- Carries a sprung fish scoop down into a tank. Datum: the 4 mm hinge pin at its lower end.
- Top: a plate 90 mm high and 2 mm thick, its face 2 mm behind the pin and its middle 364 mm above. It may be slotted and may carry threaded M4 posts.
- A fixed wheel on its carrier reaches in from behind, over the lift's whole stroke. The wheel is 8 mm across, 6.5 mm before the pin, and runs along the rod from 234 mm above the pin, with the lift down, to 6.9 mm above it as the lift tops out. With its carrier it takes 6 mm either side of the middle.
- A 3 mm cam turns on the pin, in the middle.
- Springs on the pin, 12 mm out on both sides, each hook in with 1 mm wire, 22 mm up and 4.25 mm forward.
- In front, a stop plate is held by two M3 screws, ±5.2 mm across, 36 mm up.
- A jam pushes with 38 N, 35 mm below the pin and up to 127 mm before it, from any side. Under water daily; 300 a year.

The wheel runs inside the rod and its carrier reaches in from behind, so the rod is a channel with an open back, folded from 1.5 mm 304. It is 22 mm wide and 15.5 mm deep. Its front wall ends 18 mm above the pin, where two ears carry on and leave the cam room to turn.

A jam gives 38 N × 355 mm = 13.5 N m at the plate's lower edge. The section there has about 166 mm³, so the stress is 81 MPa. A sideways push at the scoop's front also twists the open channel to about 115 MPa in shear, close to yield, which needs a test.

Two M4 screws, 19 mm apart, pull the front wall onto posts. Friction alone wouldn't stop a sideways push from turning the rod. Each side wall therefore has two tabs, 69 mm apart, that enter slots in the plate and take about 240 N at the lower end and 200 N at the upper.

The stop plate's screws go into M3 threads in the 1.5 mm wall. That is only three pitches, but the scoop presses the plate on, and nuts would stand in the wheel's way. The outline's edges are broken by 0.3 mm, which also leads in the tabs.

CAD program (CadQuery, mm):

```python
"""Lift rod. Its outline is broken on both sides, which also leads the tabs in."""

import cadquery as cq

CLEAR = {3: 3.4, 4: 4.5}
EDGE = 0.3  # lead-ins and broken edges
CAR_L = 90
ROD_W, ROD_DEEP, ROD_T, ROD_BACK = 22, 15.5, 1.5, 2  # a channel, its open back
PIN_DROP = 364  # from the plate's middle
ROD_L = PIN_DROP + CAR_L / 2 - 1
ROD_FRONT = ROD_BACK - ROD_DEEP
ROD_SCREWS, ROD_SPARES, ROD_SMALL = (4, 23), (-34, -15), (44, 54)  # below the plate's middle
ROD_SPARE_D, ROD_WEB_END, EAR_R = 6, 18, 5
ROD_TAB_PITCH, ROD_TAB_L, ROD_TAB_H, ROD_TAB_LEAD = 69, 15, 1.8, 0.5  # two tabs on each flange key the rod to its plate
PIN_HOLE = 4.2
STOP_SCREW_X = 5.2
STOP_SCREW_Z = 36
COIL_R = 4.25
HOOK_Z = 22
HOOK_HOLE = 2.5


def rod_blank():
    t, side, flat = ROD_T, (ROD_W - ROD_T) / 2, ROD_FRONT + 2 * ROD_T
    web_l = ROD_L - ROD_WEB_END

    # the channel, with an inside bend radius of one thickness
    inside = (
        cq.Workplane("XY", origin=(0, ROD_FRONT + t, ROD_WEB_END))
        .box(ROD_W - 2 * t, ROD_DEEP, web_l, centered=(True, False, False))
        .edges("|Z and <Y")
        .fillet(t)
    )
    channel = (
        cq.Workplane("XY", origin=(0, ROD_FRONT, ROD_WEB_END))
        .box(ROD_W, ROD_DEEP, web_l, centered=(True, False, False))
        .edges("|Z and <Y")
        .fillet(2 * t)
        .cut(inside)
    )

    # the ears
    slope = EAR_R - ROD_BACK
    k = 2 * EAR_R * slope / (slope**2 + 4 * EAR_R**2)  # where the round meets the slope to the back
    ear = (
        cq.Workplane("YZ", origin=(side - t / 2, 0, 0))
        .moveTo(ROD_BACK, ROD_WEB_END)
        .lineTo(flat + t, ROD_WEB_END)
        .lineTo(-EAR_R, 0)
        .threePointArc((0, -EAR_R), (EAR_R - slope * k, 2 * EAR_R * k))
        .lineTo(ROD_BACK, 2 * EAR_R)
        .close()
        .extrude(t)
    )

    tab = (
        cq.Workplane("XY", origin=(side, ROD_BACK, PIN_DROP))
        .box(t, ROD_TAB_H, ROD_TAB_L, centered=(True, False, True))
        .edges("|X and >Y")
        .chamfer(ROD_TAB_LEAD)
    )

    rod = channel
    for part in (
        ear,
        tab.translate((0, 0, -ROD_TAB_PITCH / 2)),
        tab.translate((0, 0, ROD_TAB_PITCH / 2)),
    ):
        rod = rod.union(part).union(part.mirror("YZ"))

    # break the outline, but not the bend lines or the edges across the sheet
    return rod.edges().filter(
        lambda e: abs(abs(e.Center().x) - side) > 0.01 and abs(e.Length() - web_l) > 0.01
    ).chamfer(EDGE)


side_holes = (
    cq.Workplane("YZ")
    .circle(PIN_HOLE / 2)
    .moveTo(-COIL_R, HOOK_Z)
    .circle(HOOK_HOLE / 2)
    .extrude(ROD_W, both=True)
)
rod = rod_blank().cut(side_holes)

front = cq.Workplane("XZ", origin=(0, ROD_FRONT, 0))
for d, drops in ((CLEAR[4], ROD_SCREWS + ROD_SMALL), (ROD_SPARE_D, ROD_SPARES)):
    rod = rod.cut(front.pushPoints([(0, PIN_DROP - drop) for drop in drops]).circle(d / 2).extrude(-ROD_T))
rod = rod.cut(
    front.pushPoints([(-STOP_SCREW_X, STOP_SCREW_Z), (STOP_SCREW_X, STOP_SCREW_Z)])
    .circle(1.5)  # M3, three pitches: the scoop presses the stop plate on, and the wheel needs the room behind
    .extrude(-ROD_T)
)

result = rod
```
